Under the nose of a drone a 100 g stabilised camera hangs on four soft silicone dampers. This part joins the camera to the dampers. One is used per drone, 60 a year.

Take the centre of the damper pattern as datum, x toward the nose, in mm. The dampers sit at (±11.5, ±24.5). Each has a neck 4 across, made for a panel 2 thick, with a head 7 across below it. The camera's base lies flat against the underside. It is 40 square, centred at (3.5, 0), and has four M2.5 threads on a pattern of 22 along x by 26 across.

Two M2.5 safety screws hang from the airframe at (0, ±24.5), with nuts 5 across flats at their ends. They must hang free in normal flight, with at least 1 all round, yet catch the camera if a damper tears. A hard landing loads the part with about 12 N.

The dampers ask for a panel 2 mm thick, and everything else lies in one plane, so a flat plate is enough. It hangs from soft rubber, so it should add little mass to the camera. Routed from 2 mm carbon-fibre epoxy sheet, 39 x 62 with clipped corners, it weighs about 7 g and is far stronger than 12 N needs.

The 4 mm damper holes match the necks, and the rubber heads snap through them. The camera's screws pass down through four 2.7 holes between the damper rows.

The safety holes are 4.5. That leaves 1 mm round a 2.5 screw, so vibration does not pass by metal contact. A 5 mm nut cannot slip through, so it catches the plate if the rubber fails.

The plate reaches 6.5 past the damper centres at the sides and 8 at front and back, and at least 3.6 mm of sheet is left outside every hole.

CAD program (OpenSCAD, mm):

```openscad
// Gimbal carrier. Drawn in the aircraft's place: the nose points to -x, and the centre of the damper pattern lies at x = -84.5. The underside is at z = 0.

$fn = 96;
eps = 0.01;

QUADRANTS = [[-1, -1], [-1, 1], [1, 1], [1, -1]];  // front left, front right, rear right, rear left
SIDES = [-1, 1];
THIN = 2;
CLEAR_25 = 2.7;
GIMBAL_X = -94;
YAW_X = 6;
GIMBAL_HOLES = [22, 26];
DAMPER_X = [-96, -73];
DAMPER_Y = 24.5;
DAMPER_NECK = 4;
GIMBAL_NOSE = -104;
GIMBAL_TAIL = -65;
GIMBAL_PLATE_Y = 31;
KEEPER_HOLE = 4.5;

// The four corners of a rectangle of holes.
function grid(x, y) = [for (q = QUADRANTS) [q[0] * x / 2, q[1] * y / 2]];

// Through holes along z.
module drill(points, diameter) {
    for (p = points)
        translate([p[0], p[1], -eps])
            cylinder(d = diameter, h = THIN + 2 * eps);
}

DAMPERS = [for (x = DAMPER_X, s = SIDES) [x, s * DAMPER_Y]];
KEEPERS = [for (s = SIDES) [(DAMPER_X[0] + DAMPER_X[1]) / 2, s * DAMPER_Y]];
GIMBAL_SCREWS = [for (p = grid(GIMBAL_HOLES[0], GIMBAL_HOLES[1])) [GIMBAL_X + YAW_X + p[0], p[1]]];

// The carrier's outline, a rectangle with clipped corners.
module gimbal_outline() {
    half = [
        [GIMBAL_TAIL, GIMBAL_PLATE_Y - 5],
        [GIMBAL_TAIL - 5, GIMBAL_PLATE_Y],
        [GIMBAL_NOSE + 5, GIMBAL_PLATE_Y],
        [GIMBAL_NOSE, GIMBAL_PLATE_Y - 5]
    ];
    polygon(concat(half, [for (i = [3:-1:0]) [half[i][0], -half[i][1]]]));
}

difference() {
    linear_extrude(THIN)
        offset(r = 3) offset(delta = -3)
            gimbal_outline();
    drill(DAMPERS, DAMPER_NECK);
    drill(KEEPERS, KEEPER_HOLE);
    drill(GIMBAL_SCREWS, CLEAR_25);
}
```
